Beside its large blade, every petal of a turning toy flower has a small red one that closes the blossom near the middle. It plugs into the petal's collar next to a white arm. Datum: the centre of the collar's top face; z outward, x toward the arm, angles from x toward the flower's front.

- Collar: a hole of 3 mm, 5.7 deep, at x = -2.4. The half x < 0 of the top face, 6.3 mm in radius, is free.
- Arm: its foot fills x > 0 and is 1.8 mm high. A notch in its top, 1.25 mm deep, is 3.2 mm wide at x = 0 and 1.3 wide at x = 2.3; what fills it keeps the arm seated.
- Room above the foot: angles from 156 to 290 degrees, inside a cone of 18 degrees half angle with its apex at z = -28.3.
- Load: a child's fingers while plugging it in. It should be as light as possible.
- Indoors; needed: 250,000 a year.

A thin curved leaf in red, a quarter of a million times a year, means moulded ABS. It follows a cone with its apex at z = -19.3, so it clears the room's boundary by 2.8 mm.

The blade spans about 158 to 262 degrees and rises 32 mm. I let the mould open at 200 degrees, near the middle of that span, so both edges come free without slides; the piece is drawn turned, with this direction along x. The rim is 1.5 mm thick and the field inside it 0.95 mm, since nothing hangs on this blade.

The foot is a half disc 1.8 mm high with a ribbed peg for the 3 mm hole. The peg is 5.4 mm long, with a lead-in and slight draft, and stops short of the hole's floor so that the foot seats. From the foot's flat side a tapered key, 1.2 mm high, drops into the arm's notch. It lines the two up and keeps the arm from lifting.

CAD program (FreeCAD, mm):

```python
"""Small blade right. The collar's top face is at z = 28.3, and the piece is turned back by 200 degrees about z."""

import FreeCAD as App
import Part
from FreeCAD import Vector
from math import cos, radians, sin, tan

DRAFT = 1.0                 # degrees, on walls over 3 high
SEAT_DRAFT = 0.6            # degrees, on faces that seat or grip
GRIP = 0.05                 # interference of push fits, plastic in plastic
CRUSH = 0.2                 # the same over their crush ribs, which take up the moulding's scatter
LEAD = 0.3                  # lead-in chamfer
PETALS = 10
BEVEL_CONE = 180 / PETALS
CONE_APEX, SPREAD = 9, tan(radians(BEVEL_CONE))
COLLAR_TOP, ROOT_T = 28.3, 1.8
SMALL_PEG_D = 3
SMALL_PEG_X = 2.4
ROOT_PEG_L, ROOT_KEY_T = 5.4, 1.2
WEB_T = 1.1
SMALL_PULL = 200
SMALL_EDGE = [[(158, 27), (163, 30), (172, 35), (182, 43), (190, 50), (199, 55.5), (215, 59.2), (235, 59.8), (252, 56.6), (262, 52), (257, 47.4),
               (240, 44.8), (220, 41.3), (210, 36.6), (214, 32.2), (236, 30.2), (262, 29.6)],
              [(262, 29.6), (262, 27)]]
SMALL_FIELD = [(189, 37), (192, 44), (199, 51), (212, 56.2), (232, 57.6), (247, 55), (251, 50.6), (236, 47.4), (215, 44), (202, 40)]
SMALL_T = 1.6
ROOT_KEY = [(0, -1.45), (2.2, -0.6), (2.2, 0.6), (0, 1.45)]
ORIGIN, Y_AXIS, Z_AXIS = Vector(0, 0, 0), Vector(0, 1, 0), Vector(0, 0, 1)


def polar(r, angle):
    return r * cos(radians(angle)), r * sin(radians(angle))


def polygon(points):
    return Part.makePolygon(points + points[:1])


def peg(d, length, at, root=0.3, draft=0):
    """A pin with a lead-in, along the z axis of a place."""
    tip = d / 2 - length * tan(radians(draft))
    profile = [(0, -root), (d / 2, -root), (tip, length - LEAD), (tip - LEAD, length), (0, length)]
    pin = Part.Face(polygon([Vector(r, 0, z) for r, z in profile])).revolve(ORIGIN, Z_AXIS, 360)
    return pin.transformed(at.toMatrix())


def ribs(at, length, walls, draft=0):
    """Crush ribs along the z axis of a place, which run out toward their far end.
    Each wall is (x, y, angle): a point of the face that the rib presses, and the way into that face."""
    def crest(x, z):
        return polygon([Vector(x + CRUSH / 2, 0, z), Vector(x + CRUSH / 2 - 0.4, 0.4, z), Vector(x + CRUSH / 2 - 0.4, -0.4, z)])
    rib = Part.makeLoft([crest(0, 0), crest(0, length - 0.5), crest(-0.25, length - 0.15)], True, True)
    placed = []
    for x, y, angle in walls:
        turn = App.Rotation(Z_AXIS, angle) * App.Rotation(Y_AXIS, -draft)
        placed.append(rib.transformed((at * App.Placement(Vector(x, y, 0), turn)).toMatrix()))
    return placed


def round_walls(d, count=4):
    return [(*polar(d / 2, 360 * k / count), 360 * k / count) for k in range(count)]


def ribbed_peg(d, length, at, draft=0):
    """A peg that is pushed into a hole of d."""
    return [peg(d + GRIP, length, at, draft=draft)] + ribs(at, length, round_walls(d), draft)


def cone_r(z):
    return (z - CONE_APEX) * SPREAD


def cone(wall=0, start=COLLAR_TOP, end=110):
    solid = Part.makeCone(cone_r(start) - wall, cone_r(end) - wall, end - start, Vector(0, 0, start))
    return solid.rotated(ORIGIN, Z_AXIS, 180)       # keeps the seam clear of the blade


def fan(runs, eye, lean, behind):
    """Cuts an outline out of the cone along rays that close in behind it, which gives its edge draft.
    The mould opens along x.
    eye, lean: the outline's middle line; behind: where the rays meet, across and along it."""
    tilt = App.Rotation(Z_AXIS, lean)

    def seen(a, z, height):
        depth, across = polar(cone_r(z), a)
        p = tilt.multVec(Vector(across - eye[0], z - eye[1], 0))
        p = Vector(p.x * (height + behind[0]) / (depth + behind[0]), p.y * (height + behind[1]) / (depth + behind[1]), 0)
        p = tilt.inverted().multVec(p)
        return Vector(height, p.x + eye[0], p.y + eye[1])

    wires = []
    for height in (-1, 30):
        edges = []
        for run, following in zip(runs, runs[1:] + runs[:1]):
            steps = [0.0]
            for a, b in zip(run, run[1:]):
                steps.append(steps[-1] + (seen(*a, 15) - seen(*b, 15)).Length)
            curve = Part.BSplineCurve()
            curve.interpolate(Points=[seen(*p, height) for p in run], Parameters=steps, PeriodicFlag=False)
            edges.append(curve.toShape())
            if run[-1] != following[0]:
                edges.append(Part.LineSegment(seen(*run[-1], height), seen(*following[0], height)).toShape())
        wires.append(Part.Wire(edges))
    return Part.makeLoft(wires, True, True)


def field(points, wall):
    """The sunk field inside a rim, as a prism along the pull."""
    curve = Part.BSplineCurve()
    curve.interpolate(Points=[Vector(0, polar(cone_r(z) - wall, a)[1], z) for a, z in points], PeriodicFlag=True)
    return Part.Face(Part.Wire([curve.toShape()])).extrude(Vector(30, 0, 0))


def small_turn(solid):
    """The small blade lies with its mould's pull along x."""
    return solid.rotated(ORIGIN, Z_AXIS, -SMALL_PULL)


def root(side, height=ROOT_T):
    """The half-round foot that an arm or a small blade stands on."""
    rise = 8 * tan(radians(DRAFT))
    profile = [(0, COLLAR_TOP), (side * 8, COLLAR_TOP), (side * 8, COLLAR_TOP + height + rise), (0, COLLAR_TOP + height)]
    return Part.Face(polygon([Vector(x, -8, z) for x, z in profile])).extrude(Vector(0, 16, 0))


def turned(points):
    return [(a - SMALL_PULL, z) for a, z in points]


def make_small_blade_right():
    floor = COLLAR_TOP + ROOT_T
    foot = small_turn(root(-1))

    room = cone(WEB_T - 0.1, floor).common(field(turned(SMALL_FIELD), SMALL_T))
    room = room.fuse(cone(SMALL_T, floor)).cut(foot)

    outline = fan([turned(run) for run in SMALL_EDGE], (1.4, 48), 11, (6, 60))
    outline = outline.fuse(foot).cut(small_turn(root(1, 3))).removeSplitter()

    blade = cone().common(outline).cut(room).removeSplitter()
    key = Part.Face(polygon([Vector(x, y, floor - ROOT_KEY_T) for x, y in ROOT_KEY])).extrude(Vector(0, 0, ROOT_KEY_T))
    blade = blade.fuse(small_turn(key)).removeSplitter()
    at = App.Placement(Vector(*polar(SMALL_PEG_X, 180 - SMALL_PULL), COLLAR_TOP), App.Rotation(Y_AXIS, 180))
    for part in ribbed_peg(SMALL_PEG_D, ROOT_PEG_L, at, draft=SEAT_DRAFT):
        blade = blade.fuse(part)
    return blade.removeSplitter()


result = make_small_blade_right()
Part.show(result)
```
